A brittle neodymium ring magnet turns inside a motor at up to 2,850 r/min. It is 43.3 mm across, 28.5 mm long and weighs 85 g; the stator's bore round it is 45 mm. Design the part that keeps chips and cracked pieces out of the air gap. It must not short the magnet's field, and at least 0.4 mm of running clearance has to remain on each side. We need 3,000 each year.

Strength hardly matters here. If the magnet cracked right through, its 85 g at a mean radius of 20 mm would pull the sleeve with about 24 N, or 3 MPa in a wall of 0.3 mm. The wall is kept that thin to save air gap: the outside is 44 mm, which leaves 0.5 mm to the stator.

The material has to be non-magnetic, or it would carry flux from pole to pole. Stainless 304 is, near enough, when annealed, and it comes as thin drawn tube. Drawing makes it slightly magnetic, so the tube has to be ordered annealed after its last draw. The bore is 43.4 mm, so adhesive fills 0.05 mm all round. The sleeve is as long as the magnet and covers both of its outer edges. Making it means cutting the tube to length and deburring it.

The model, in build123d:

```python
"""Magnet sleeve."""

import math
from build123d import *

LAMINATION_T, LAMINATIONS = 0.5, 48
STACK = LAMINATION_T * LAMINATIONS
ROTOR_D = 44
SLEEVE_T = 0.3
MAGNET_OVERHANG = 4.5


def corners(points, closed=True):
    """The points with their corners broken, as (u, v, radius of the arc that ends there: + anticlockwise, 0 for a line)."""
    path = []
    for k, (u, v, *broken) in enumerate(points):
        if not broken or not broken[0] or (not closed and k in (0, len(points) - 1)):
            path.append((u, v, 0))
            continue
        here = Vector(u, v)
        back, ahead = ((Vector(*points[i % len(points)][:2]) - here).normalized() for i in (k - 1, k + 1))
        radius = max(-broken[0], 0)
        reach = radius / math.tan(math.acos(back.dot(ahead)) / 2) if radius else broken[0]
        start, end = here + back * reach, here + ahead * reach
        path += [(start.X, start.Y, 0), (end.X, end.Y, math.copysign(radius, ahead.cross(back).Z))]
    return path


def outline(points, plane=Plane.XY):
    path = corners(points)
    with BuildSketch(plane) as sketch:
        with BuildLine():
            for a, b in zip(path[-1:] + path, path):
                if b[2]:
                    RadiusArc(a[:2], b[:2], -b[2])
                elif math.dist(a[:2], b[:2]) > 1e-6:
                    Line(a[:2], b[:2])
        make_face()
    return sketch.sketch


def turned(profile, mode=Mode.ADD):
    revolve(outline(profile, Plane.XZ), Axis.Z, mode=mode)


def ring_profile(bore, outside, start, end, edge=0):
    return [(bore / 2, start, edge), (outside / 2, start, edge), (outside / 2, end, edge), (bore / 2, end, edge)]


MAGNET_L = STACK + MAGNET_OVERHANG
bore = ROTOR_D - 2 * SLEEVE_T
outside = ROTOR_D
length = MAGNET_L
edge = 0

with BuildPart() as part:
    turned(ring_profile(bore, outside, 0, length, edge))

result = part.part
```
